A drone's motor sits half in the wing's nacelle; this part closes the nacelle from below and comes off by hand to reach the motor mounting.

Datum: motor axis at the motor's base, forward positive, in mm. The split is level with the axis, from −31 to the nacelle's front at +29. The upper half is 48 wide at +29, 78 at +8 and 88 at −24, and the pan has to continue it smoothly. The motor is 35 in diameter and 34 long and must not be touched. Nor must its mounting cross, which is 53 across and lies from −2 to 0. The upper half of the air inlet has a diameter of 41. Two 6 x 3 magnets lie flush in the upper half's underside at −14, 35.5 to each side of the axis. A round plate, 61 in diameter, stands from −6 to −2. Behind it cooling air and three motor leads pass rearward, the leads 18 below the axis.

It carries its own weight and the airstream, with knocks from grass. It must hold at 4 g without tools and without anything to lose. We build 2,000 a year.

A light, thick, rounded shell that must take knocks suits bead-foam moulding. The mould parts at the motor's axis, so the whole inside opens upward and draws without slides.

The outside carries on the nacelle's curve. Inside, the front narrows to the 41 mm inlet, which leaves 3 mm round the motor for air: π/4 × (41² − 35²) = 360 mm² with the upper half. Behind it the bay widens to 55 mm, 10 mm clear of the motor and 1 mm clear of its cross. A groove 61 mm in diameter and 4 mm wide fits over the round plate and fixes the pan fore and aft. In the rear wall a channel, 24 mm wide and 22 mm deep, lets air and leads out.

The pan has about 75 cm³ of foam, 3.4 g at 45 g/l, and weighs roughly 5 g with its magnets, or 0.2 N at 4 g. The airstream pulls harder: taken at 30 m/s, its pressure is 0.5 × 1.2 × 30² = 540 Pa, which on the pan's 4,700 mm² makes 2.5 N. This acts about 28 mm ahead of the pan's rear edge and the magnets 17 mm, so they must hold 2.7 × 28 / 17 = 4.4 N. Two pairs of neodymium magnets of this size pull about 10 N each when they touch, so magnets are enough, even if a film of glue halves that. Two holes, 6.2 mm in diameter and 3 mm deep, take 6 x 3 mm magnets in the top face, 35.5 mm to each side and 14 mm behind the motor's base, where the wall is about 16 mm thick. They are glued in with unlike poles facing the upper half's.

The part in CadQuery (millimetres):

```python
"""Nacelle pan, drawn in its place on the aircraft: y forward, z up, and the motor's axis at the motor's base at (271, 36, 144)."""

import math
import cadquery as cq

DRAFT = 1
FAR = 200  # reach of cuts that go right through
MOTOR_X, MOTOR_Y, MOTOR_Z = 271, 36, 144
NACELLE = [(65, 24, 120, 168, 144, 2, 2), (59, 31, 115, 173, 144, 2.1, 2.1), (44, 39, 109, 179, 144, 2.2, 2.2), (12, 44, 108, 183, 143, 2.2, 2.2),
           (-15, 42, 114, 184, 148, 2.1, 2.1), (-42, 34, 127, 182, 156, 2, 2), (-78, 19, 150, 175, 163, 2, 2), (-94, 8, 159, 169, 164, 2, 2),
           (-101, 2, 162, 165, 163.5, 2, 2)]
PAN_Y, INLET_D, MOTOR_BAY_D, PLENUM_Y, OUTLET = 5, 41, 55, 16, (24, -48, 172)  # outlet: width, rear end, roof
FIREWALL_D = 61
FIREWALL_T = 4
CROSS_T = 2
MAGNET = (6, 3)
MAGNET_AT = (35.5, 22)
MOTOR_L = 34
LEAD_R = 18


def faired(rows, shares, sizes):
    """Rows at the given shares of the way along curves that pass through the given ones and never overshoot them."""
    steps = [math.hypot(b[0] - a[0], max(abs(v - u) for u, v in zip(a[1:sizes], b[1:sizes]))) for a, b in zip(rows, rows[1:])]
    rates = [[(v - u) / h for u, v in zip(a, b)] for a, b, h in zip(rows, rows[1:], steps)]
    slopes = [rates[0], *([2 * p * q / (p + q) if p * q > 0 else 0 for p, q in zip(a, b)] for a, b in zip(rates, rates[1:])), rates[-1]]
    for share in shares:
        s, k = share * sum(steps), 0
        while k < len(steps) - 1 and s > steps[k]:
            s, k = s - steps[k], k + 1
        t, h = s / steps[k], steps[k]
        yield [(1 + 2 * t) * (1 - t) ** 2 * a + t * (1 - t) ** 2 * h * p + t * t * (3 - 2 * t) * b + t * t * (t - 1) * h * q
               for a, b, p, q in zip(rows[k], rows[k + 1], slopes[k], slopes[k + 1])]


def pod(rows, count, x=0, around=28):
    """A smooth body along y through rounded sections."""
    sections = []
    for y, half, bottom, top, mid, above, below in faired(rows, [k / count - 0.12 * math.sin(2 * math.pi * k / count) for k in range(count + 1)], 4):
        points = []
        for k in range(around):
            turn = 2 * math.pi * (k + 3) / around + math.pi
            c, s = math.cos(turn), math.sin(turn)
            n, high = (above, top - mid) if s > 0 else (below, mid - bottom)
            r = (abs(c) ** n + abs(s) ** n) ** (-1 / n)
            points.append(cq.Vector(x + half * r * c, y, mid + high * r * s))
        sections.append(cq.Wire.assembleEdges([cq.Edge.makeSpline(points, periodic=True, parameters=list(range(around + 1)))]))
    return cq.Workplane(obj=cq.Solid.makeLoft(sections))


def block(x0, x1, y0, y1, z0, z1):
    return cq.Workplane("XY", origin=(x0, y0, z0)).box(x1 - x0, y1 - y0, z1 - z0, centered=False)


def motor_bay():
    """Air inlet, room for the motor, the firewall's slot and the plenum behind it."""
    front, back = MOTOR_Y - CROSS_T, MOTOR_Y - CROSS_T - FIREWALL_T
    return (
        cq.Workplane("ZY", origin=(MOTOR_X, 0, MOTOR_Z))
        .polyline([(0, PLENUM_Y), (MOTOR_BAY_D / 2 - 1, PLENUM_Y), (MOTOR_BAY_D / 2, back), (FIREWALL_D / 2, back), (FIREWALL_D / 2, front), (MOTOR_BAY_D / 2, front),
                   (MOTOR_BAY_D / 2, MOTOR_Y + 6), (INLET_D / 2, MOTOR_Y + 18), (INLET_D / 2, MOTOR_Y + MOTOR_L), (0, MOTOR_Y + MOTOR_L)])
        .close()
        .revolve(360, (0, 0, 0), (0, 1, 0))
    )


def magnet_places():
    return [(MOTOR_X + k * MAGNET_AT[0], MAGNET_AT[1]) for k in (1, -1)]


def pan_room():
    return block(MOTOR_X - 60, MOTOR_X + 60, PAN_Y, FAR, 0, MOTOR_Z)


outlet = (  # for cooling air and the phase leads
    cq.Workplane("XY", origin=(MOTOR_X, PAN_Y, MOTOR_Z))
    .rect(OUTLET[0], 2 * PLENUM_Y)
    .extrude(-LEAD_R - 4, taper=DRAFT)
)
magnets = (
    cq.Workplane("XY", origin=(0, 0, MOTOR_Z))
    .pushPoints(magnet_places())
    .circle((MAGNET[0] + 0.2) / 2)
    .extrude(-MAGNET[1])
)

result = (
    pod(NACELLE, 18, MOTOR_X, 20)
    .intersect(pan_room())
    .cut(motor_bay())
    .cut(outlet)
    .cut(magnets)
)
```
